A reel gripper's mandrel enters board cores of 150 mm bore from above. This part closes its lower end, leads it into the core, and is what the 18.5 kg tool stands on when set down.

The datum is the flat underside of the ramp body, which has an Ø87 central hollow and five M6 threads, 12.5 mm deep, on a 56 mm radius. Halfway between the threads, five greased grooves open at the underside, with their inner walls at radius 57. Old grease and paper dust must be able to fall out of them. The hollow has to stay open for a grease gun.

The sleeve around the ramp body ends 6 mm below the datum, Ø139 outside and Ø134 inside. Nothing may reach more than 49 mm below the datum, where the floor can be. Build quantity: 100 a year.

A plain S355 ring does this job. It is turned from hollow bar, then drilled.

Its Ø133.85 spigot centres in the sleeve and seats on the ramp body. The shoulder stays 0.2 mm short of the sleeve, so the screws pull the plate onto the ramp body and not onto the sleeve's end.

Outside, it tapers from the sleeve's 139 mm to 131 mm, with a 1.5 mm edge below. This leads the mandrel into a 150 mm core. The flat bottom, 17 mm below the datum, gives a standing ring 128 mm across.

Five M6 × 20 screws sit in counterbores 6.5 mm deep, so their 6 mm heads stay off the floor, and they engage 9.5 mm of thread. A 6.6 mm hole under each groove drains it. The Ø87 opening matches the hollow above.

The model, in CadQuery:

```python
"""Nose plate. z = 0 is its flat bottom; the datum, the ramp body's underside, lies at z = 17."""

import cadquery as cq

BREAK = 0.5  # lead-in of bores, seats and spigots
M6_CLEAR = 6.6
SLEEVE_Z = 11
JAWS = 5
SLEEVE_END_D = 139
SEAT_D = 134
SEAT_SPIGOT_D = SEAT_D - 0.15
BETWEEN_JAWS = 180 / JAWS  # degrees from a drain hole to the next screw
NOSE_D, NOSE_EDGE = 131, 1.5
NOSE_SEAM = 0.2  # under the sleeve
NOSE_SCREW_R, NOSE_SINK_D, NOSE_SINK = 56, 11, 6.5
DRAIN_R = 59.5  # a hole under each groove lets dust and old grease out
RAMP_Z = 17
RAMP_HOLLOW_D = 87


def half_section(*corners):
    """The face that a turned piece is revolved from; corners are (diameter, z)."""
    return cq.Workplane("XZ").polyline([(d / 2, z) for d, z in corners]).close()


shoulder = SLEEVE_Z - NOSE_SEAM
nose = (
    half_section(
        (RAMP_HOLLOW_D, 0), (NOSE_D - 2 * NOSE_EDGE, 0), (NOSE_D, NOSE_EDGE), (SLEEVE_END_D, shoulder), (SEAT_SPIGOT_D, shoulder),
        (SEAT_SPIGOT_D, RAMP_Z), (RAMP_HOLLOW_D, RAMP_Z))
    .revolve(360, (0, 0, 0), (0, 1, 0))
    .faces(">Z").edges().chamfer(BREAK)
    .faces("<Z").edges(cq.selectors.RadiusNthSelector(0)).chamfer(NOSE_EDGE)
)
nose = (
    nose.faces("<Z").workplane(origin=(0, 0, 0))
    .polarArray(NOSE_SCREW_R, BETWEEN_JAWS, 360, JAWS)
    .cboreHole(M6_CLEAR, NOSE_SINK_D, NOSE_SINK)
)
nose = (
    nose.faces("<Z").workplane(origin=(0, 0, 0))
    .polarArray(DRAIN_R, 0, 360, JAWS)
    .hole(M6_CLEAR)
)

result = nose
```
